- One sheet of the stator core in a 100 W servo motor; the stack is 30 mm long.
- Datum: shaft axis, with one slot centred on +x.
- Rotor: ten poles, 20.4 mm across; needs 0.3 mm of air all round. Field up to 500 Hz.
- Winding: twelve slots, one coil on each tooth. Each coil side holds 80 turns of 0.25 mm enamelled wire, behind a 0.2 mm liner. A needle needs a 1.1 mm passage between the liner's flaps.
- Housing: aluminium, bored 36.00 mm; it must still grip the core at 120 °C. It is heated to 150 °C for fitting.
- Two screws reach in from the -x side, parallel to x: an M2 at y = -4.6, its tip at x = -17, which also locks the core against turning; an M3 at y = 5.8, its tip at x = -17.15, which must not touch.
- Peak torque 0.95 N m.
- 300,000 sheets a year.

At 300,000 a year a progressive die pays, and every sheet comes out alike. The strip is M400-50A, 0.5 mm thick, so 60 sheets make the stack. It carries bonding varnish, which saves rivets or welds that would short the sheets.

The outside is 36.07 mm. That gives 0.07 mm of interference cold and about 0.03 mm at 120 °C. The 21 mm bore leaves the rotor its 0.3 mm.

Teeth are 2.4 mm wide. Away from the rim's notches, the ring behind the slots is at least 1.4 mm, more than half a tooth, since a tooth's flux splits both ways. Within its liner each slot leaves 7.9 mm² for a coil side, and the wire over its enamel fills two thirds of it. The 1.8 mm mouth, less two flaps, leaves 1.4 mm for the needle.

Two notches in the rim, 2.4 and 3.6 mm wide, take the screw tips. Both lie behind teeth, where the steel is deepest, and leave about 1 mm to the slots' corners.

CAD program (CadQuery, mm):

```python
"""Stator lamination."""

from math import cos, radians, tan
import cadquery as cq

SHEET_T = 0.5
CORE_D, CORE_BORE, CORE_FIT = 36, 21, 0.07
SLOT_COUNT, TOOTH_W, TIP_BACK, SLOT_FLOOR, SLOT_MOUTH, SLOT_R = 12, 2.4, 11.2, 16.3, 1.8, 0.4
SLOT_HALF = 180 / SLOT_COUNT
KEYWAY_R, KEYWAYS = 17.4, {180 + SLOT_HALF: 2.4, 180 - SLOT_HALF: 3.6}  # angle and width: for the M2 that locks the core, and clear of the M3


def slope(angle):
    return tan(radians(angle))


def both_sides(points):
    """Corners of the slot on +X: their mirrored twins going outward, then themselves coming back."""
    return [(x, -y) for x, y in points] + points[::-1]


def flank(x, lined=0):
    """The place on the tooth's flank, or on the liner that covers it, so far out in the slot on +X."""
    return x, x * slope(SLOT_HALF) - (TOOTH_W / 2 + lined) / cos(radians(SLOT_HALF))


SLOT_CORNERS = both_sides([(CORE_BORE / 2 - 2, SLOT_MOUTH / 2), (TIP_BACK, SLOT_MOUTH / 2), flank(TIP_BACK), flank(SLOT_FLOOR)])


def toothed_ring(outside):
    slot = (
        cq.Workplane("XY")
        .polyline(SLOT_CORNERS)
        .close()
        .extrude(SHEET_T)
        .edges("|Z")
        .filter(lambda e: abs(e.Center().y) > SLOT_MOUTH / 2 + SLOT_R)
        .fillet(SLOT_R)
    )
    ring = cq.Workplane("XY").circle(outside / 2).circle(CORE_BORE / 2).extrude(SHEET_T)
    for i in range(SLOT_COUNT):
        ring = ring.cut(slot.rotate((0, 0, 0), (0, 0, 1), i * 360 / SLOT_COUNT))
    return ring


lamination = toothed_ring(CORE_D + CORE_FIT)
for angle, width in KEYWAYS.items():  # each behind a tooth
    keyway = (
        cq.Workplane("XY")
        .box(2, width, SHEET_T, centered=(False, True, False))
        .translate((KEYWAY_R, 0, 0))
        .rotate((0, 0, 0), (0, 0, 1), angle)
    )
    lamination = lamination.cut(keyway)

result = lamination
```
